Three upright studs guide and clamp the lid of a blotting unit; 900 are needed a year. Heights are from the top of the tray's floor.

Each stud stands in a wall bar 17.5 mm wide and 12 mm high, cemented to the floor. The floor may be pocketed up to 4 mm deep under the bar. A bought hand knob with 22 mm of 3/8-16 thread runs down the stud onto the lid. The lid's upper face is at 32 mm on the thickest stack, where at least two full turns must engage, and at 18 mm with no stack, where the knob must still reach it.

The lid can arrive 5 mm off centre. Its holes are 14.5 mm across, with mouths of 17.5 mm, and must slip over the stud from there. The pull is 25 N at most. A stuck knob must not unscrew the stud in either direction. Buffer wets it, and it runs from tray to lid close to both poles, so it must neither corrode nor conduct.

Acetal insulates, stands the buffer and turns cleanly from rod. The load is small: 25 N over the 7.2 mm relief is 0.6 MPa.

The stud reaches 38 mm above the floor. With the lid at 32 mm it stands 6 mm proud, and behind its 1.5 mm chamfer that leaves 2.8 turns. With the lid at 18 mm it goes 20 mm into the knob, 2 mm short of the thread's end.

The chamfer also catches the lid: 8.75 − 3.26 = 5.5 mm off centre. A square tip would catch only 4 mm.

The stud screws up through the wall bar until its head, 11.5 mm across and 3 mm thick, meets the underside. The floor then shuts the head in, so it can wind neither up nor down. The relief, 2.5 mm long, gives the thread a run-out and lets the head seat. About 8 mm of full thread stays in the bar.

The model, in CadQuery:

```python
"""Stud. Screwed up through its rail; the knurled head is shut in between rail and floor, so it can wind neither way."""

import cadquery as cq

STUD_D = 9.525
STUD_L = 38
STUD_EDGE = 1.5
STUD_HEAD_D, STUD_HEAD_H, RELIEF_D, RELIEF_W = 11.5, 3, 7.2, 2.5

flank = (STUD_D - RELIEF_D) / 2
stud = (
    cq.Workplane("XZ")
    .polyline([
        (0, -STUD_HEAD_H), (STUD_HEAD_D / 2, -STUD_HEAD_H), (STUD_HEAD_D / 2, 0), (RELIEF_D / 2, 0),
        (RELIEF_D / 2, RELIEF_W), (STUD_D / 2, RELIEF_W + flank), (STUD_D / 2, STUD_L - STUD_EDGE),
        (STUD_D / 2 - STUD_EDGE, STUD_L), (0, STUD_L),
    ])
    .close()
    .revolve(360, (0, 0, 0), (0, 1, 0))
)

result = stud
```
